- An air hose (6 mm) and a cable (7 mm) go down the middle of a robot wrist. The reducer's hollow input shaft spins round them at up to 3,000 rpm and must not touch them.
- Datum: the tool face, z = 0.
- Spinning bore: 36 mm, from z = 41 to 128.
- Below, the tool flange offers a 32.15 mm bore from z = 8 to 41. It turns slowly with the tool.
- Above, a rotary union's collar, 32.05 bore, takes the upper end from z = 145 to 161 and is turned by it.
- A TPE edge sleeve with a 2 mm lip covers the lower end and must stay above z = 8.
- Torque: about 1 N m.
- One for each of 60 machines a year.

A plain tube that turns with the tool keeps the lines away from the shaft and drives the union as well. Drawn 6061 tube of 32 x 3 fits both bores at its nominal size. It can come about 0.1 mm over that, though, which the flange's bore still takes but the union's collar, with 0.05 mm of play, does not. So the tube is sawn to 150 mm, and its upper 18 mm are skimmed to 32.00 at most.

It runs 2 mm clear of the spinning bore all round. Inside, 26 mm is left, and about 21 within the edge sleeve, which passes hose and cable side by side.

The tube stands from z = 11 to 161. Below it, the sleeve's lip ends at 9, still above the recess. That leaves 30 mm in the flange's bore, where it is glued in the 0.15 mm of play. The glued area is π x 32 x 30 = 3,000 mm², and 1 N m loads it with only 0.02 MPa. The 3 mm wall gives the union's set screw something firm to press on.

The model, in CadQuery:

```python
"""Guard tube. Its lower end lies on z = 0, which is 11 above the tool face."""

import cadquery as cq

GUARD_TUBE = (32, 3, 150)


def make_ring(bore, d, length):  # a plain tube that stands on z = 0
    return cq.Workplane("XY").circle(d / 2).circle(bore / 2).extrude(length)


d, wall, length = GUARD_TUBE

result = make_ring(d - 2 * wall, d, length)
```
